This part holds the lid lock upright in the front of a centrifuge. Datum: rotor axis, x right, y back, z from the bench, in mm.

- Shell ceiling: z 158, M3 screws at (±22, −210.5). Base floor: z 18, M4 screws from below at (±36, −209.5).
- Striker slot: 27 × 6.4 at (0, −209.3).
- On a plane at y −200, facing forward, M3 at (x, z): bolt guide (6.25, 135), (6.25, 150); lid switch (−38.6, 115.1), (−16.4, 125.4); solenoid (26.5, 147), (41.5, 139).
- Bolt: y −208, pulled up with 130 N.
- Release cord: 1 thick, down to (19, −207).
- Panel board: back at y −211, z 44 to 106. Its cable leaves backward; the lock's cable runs down on the right.
- Bowl seal: behind y −197.7.

Drips through the slot must not reach the board. 2,000 a year, no press tools.

The lid's pull should end in the steel base, not in the plastic shell. A C of 2 mm galvanised steel, 140 mm high and 92 wide, fills the height between floor and ceiling. It is cut by laser and bent, so it needs no press tool. Its upright web carries the lock's parts and clears the bowl's seal by 0.3 mm.

An arch 52 mm wide, up to z 111, lets the panel's cable through and leaves two legs of 20 mm. Each leg takes about 65 N, 10.5 mm from its foot screw. Where a 3 mm slot for a cable tie narrows the right leg to 17 mm, that gives 65 × 10.5 / 11.3 mm³ = 60 MPa, which mild steel carries.

At the top of the arch a gutter, 46 mm wide, is bent forward under the striker's slot. It rises 15° toward the front, so drips run back and fall behind the board. A 2.5 mm hole in it guides the release cord. The flanges have holes for clinch nuts, because 2 mm holds too little thread.

The model, in CadQuery:

```python
"""Lock bracket. The gutter that is bent out of its arch leads what drips through the striker's slot away behind the panel board."""

import cadquery as cq
from math import cos, radians, sin, tan

CLINCH = {3: (4.2, 6.3, 1.5), 4: (5.4, 7.9, 2), 5: (6.4, 8.7, 2)}  # self-clinching nuts: hole, body, height


def polar(r, angle):
    return r * cos(radians(angle)), r * sin(radians(angle))


def pair(x, y):
    return [(-x, y), (x, y)]


WALL = 3
POD_Z = 161
SLOT, SLOT_Y, LOCK_SCREWS = (27, 6.4), -209.3, pair(22, -210.5)
STRIKER_TIP = 130.5
BOLT_Z = 143
WEB_Y, BRACKET_HALF, BRACKET_Y, ARCH, BRACKET_FEET = -200, 46, -215.5, (52, 111), pair(36, -209.5)
GUTTER, GUTTER_Z, GUTTER_RISE = (46, 19), 105.5, 15
FRAME_X = (-1.5, 14)
FRAME_Z = (131, 154)
FRAME_STUDS = [(sum(FRAME_X) / 2, z) for z in (FRAME_Z[0] + 4, FRAME_Z[1] - 4)]
CORD_AT = (19, -207)
BUSH_D = 2.5
SOLENOID_X = 20.5
SOLENOID_SCREWS = [(SOLENOID_X + 6, BOLT_Z + 4), (SOLENOID_X + 21, BOLT_Z - 4)]
SWITCH_HOLES = [(-11.1, -5.15), (11.1, 5.15)]
LEVER_AT = (-12, 7.6)
LEVER_L = 32
LEVER_SHUT = 3
LID_SWITCH = (-27.5, STRIKER_TIP - LEVER_AT[1] - LEVER_L * sin(radians(LEVER_SHUT)) - 1)
LID_SWITCH_SCREWS = [(LID_SWITCH[0] + x, LID_SWITCH[1] + z) for x, z in SWITCH_HOLES]
BASE_Z = 16
SHEET_T = 2
FLOOR_Z = BASE_Z + SHEET_T


def holes(places, d, plane, depth=400):
    """Holes from a plane, along its normal."""
    return cq.Workplane(plane).pushPoints(places).circle(d / 2).extrude(depth)


def rounded(width, height, r):
    return cq.Sketch().rect(width, height).vertices().fillet(r)


def level(z):
    return cq.Plane.named("XY", (0, 0, z))


def facing(y):
    """An upright plane whose normal points to the front; places on it are (x, z)."""
    return cq.Plane.named("XZ", (0, y, 0))


LOCK_TIES = [(40, 92), (40, 62)]
CORD_GUIDE = cq.Plane(
    cq.Location((CORD_AT[0], WEB_Y + SHEET_T / 2, GUTTER_Z), (-GUTTER_RISE, 0, 0))
    * cq.Location((0, -8.5, -SHEET_T / 2))
)

y, top, foot = WEB_Y + SHEET_T / 2, POD_Z - WALL - SHEET_T / 2, FLOOR_Z + SHEET_T / 2
back, half = WEB_Y + SHEET_T, SHEET_T / 2
web, (reach, rise) = facing(back), polar(GUTTER[1], GUTTER_RISE)

# channel, bent at an inner radius of the sheet's thickness
bracket = (
    cq.Workplane("YZ", origin=(-BRACKET_HALF, 0, 0))
    .polyline([
        (BRACKET_Y, top + half), (back, top + half),
        (back, foot - half), (BRACKET_Y, foot - half),
        (BRACKET_Y, foot + half), (WEB_Y, foot + half),
        (WEB_Y, top - half), (BRACKET_Y, top - half),
    ])
    .close()
    .extrude(2 * BRACKET_HALF)
    .edges("|X").edges(">>Y[-2]").fillet(SHEET_T)
    .edges("|X").edges(">Y").fillet(2 * SHEET_T)
    .edges("|Z").edges("<Y").chamfer(5)
)
bracket = bracket.cut(cq.Workplane(web).placeSketch(rounded(ARCH[0], 2 * ARCH[1], 1)).extrude(30))

# gutter
miter = half / tan(radians(90 - GUTTER_RISE) / 2)
across, up = half * sin(radians(GUTTER_RISE)), half * cos(radians(GUTTER_RISE))
gutter = (
    cq.Workplane("YZ", origin=(-GUTTER[0] / 2, 0, 0))
    .polyline([
        (back, ARCH[1]), (back, GUTTER_Z - miter),
        (y - reach - across, GUTTER_Z + rise - up),
        (y - reach + across, GUTTER_Z + rise + up),
        (WEB_Y, GUTTER_Z + miter), (WEB_Y, ARCH[1]),
    ])
    .close()
    .extrude(GUTTER[0])
    .edges("|X").edges(">>Z[1]").fillet(SHEET_T)
    .edges("|X").edges("<Z").fillet(2 * SHEET_T)
)

result = (
    bracket.union(gutter)
    .cut(holes([(0, 0)], BUSH_D, CORD_GUIDE, SHEET_T))
    .cut(cq.Workplane(web).pushPoints(LOCK_TIES).slot2D(6, 3, 90).extrude(SHEET_T))
    .cut(
        cq.Workplane("XY", origin=(0, SLOT_Y, top - half))
        .placeSketch(rounded(SLOT[0] + 1, SLOT[1] + 1, 1))
        .extrude(SHEET_T)
    )
    .cut(holes(LOCK_SCREWS, CLINCH[3][0], level(top - SHEET_T)))
    .cut(holes(BRACKET_FEET, CLINCH[4][0], level(0), foot + SHEET_T))
    .cut(holes(FRAME_STUDS, 3, web, SHEET_T))
    .cut(holes(LID_SWITCH_SCREWS + SOLENOID_SCREWS, 3.2, web, SHEET_T))
)
```
